- Barrel of a radiometer that looks straight at the sun. It keeps a detector, baffles and front window in line and dry.
- Datum: the rear end.
- A cap screws into each end: M36 × 1, 7 mm long, with a 1.5 mm O-ring in a relief of 34.4 mm diameter behind the thread.
- The stack inside is 34.8 mm across. With its spring and clearance it fills 144 mm between the caps' tips.
- Two clamp rings with 40.1 mm bores hold the outside, at 38 to 44 mm and 117 to 123 mm.
- The detector's wires leave sideways, 14 mm from the rear, through a bush 10.44 mm across.
- A saddle that carries the wires' socket is glued to the outside over that hole and seals it. It is 20 mm wide and lies at 3 to 25 mm.
- Rain, sun and frost. The rear cap comes off when the drier is changed.
- Yearly need: 300.

Adding the two 7 mm cap threads to the 144 mm stack gives a length of 158 mm.

A 6061-T6 tube, 40 mm outside and 35 mm inside, suits both neighbours: the rings slide over it with 0.1 mm to spare and the stack slides in with 0.2 mm. Drawn tube can be off by more than 0.1 mm and a little oval, so some would not enter the rings. The part is therefore turned and bored all along from a thicker tube, to 39.95 to 40 mm outside and 35 to 35.1 mm inside. The 2.5 mm wall leaves 2 mm outside the M36 thread.

Each mouth is opened to 36.7 mm for the first 2 mm. Against the cap's 34.4 mm relief this leaves a gap of 1.15 mm, which squeezes the 1.5 mm O-ring by 23%. The cap's shoulder still closes metal to metal, so the length stays exact. A chamfer leads the ring in.

The wire hole is 10.5 mm across and goes through one wall only. Its edge is 8.75 mm from the end, and the thread stops at 7.5 mm, so the two do not meet.

The part in build123d (millimetres):

```python
"""Tube."""

from build123d import *

RELIEF_W, RELIEF_DEPTH = 2, 0.8     # behind the caps' threads
LEAD_IN = 0.5
GROOVE_DEPTH = 1.15
TUBE_D = 40
TUBE_BORE = 35
TUBE_U = (-10, 148)
CAP_M = 36
CAP_SPIGOT = 7
TUBE_MOUTH_D = CAP_M - 2 * RELIEF_DEPTH + 2 * GROOVE_DEPTH
BUSH_D = 10.5
PLUG_U = 4
DOWN = (Align.CENTER, Align.CENTER, Align.MAX)


def at(origin, z=(0, 0, 1), x=None):
    """A place whose z points the given way."""
    return Location(Plane(origin=origin, x_dir=x, z_dir=z))


def outline(points, plane=Plane.XY):
    """A closed sketch. (x, y, c) is a corner with a chamfer, (x, y, 0, r) one with a radius."""
    with BuildSketch() as sketch:
        with BuildLine():
            Polyline([p[:2] for p in points], close=True)
        make_face()
        for p in points:
            corner = sketch.vertices().sort_by_distance((p[0], p[1], 0))[0]
            if len(p) == 3:
                chamfer(corner, p[2])
            elif len(p) == 4:
                fillet(corner, p[3])
    face = sketch.face()
    return plane * (face if face.normal_at().Z > 0 else -face)


def half_section(*points):
    """(radius, z) corners of a turned piece."""
    return outline(points, Plane.XZ)


def hole(d, depth):
    Cylinder(d / 2, depth, align=DOWN, mode=Mode.SUBTRACT)


TUBE_L, TUBE_THREAD = TUBE_U[1] - TUBE_U[0], CAP_SPIGOT + 0.5

r, bore, thread, mouth = TUBE_D / 2, TUBE_BORE / 2, CAP_M / 2, TUBE_MOUTH_D / 2
end = [(bore, TUBE_THREAD), (thread, TUBE_THREAD), (thread, RELIEF_W), (mouth, RELIEF_W), (mouth, 0, LEAD_IN), (r, 0, 0.3)]
with BuildPart() as tube:
    revolve(half_section(*end, *[(p[0], TUBE_L - p[1], *p[2:]) for p in end[::-1]]), Axis.Z)
    with Locations(at((0, -r, PLUG_U - TUBE_U[0]), (0, -1, 0))):
        hole(BUSH_D, r / 2)

result = tube.part
```
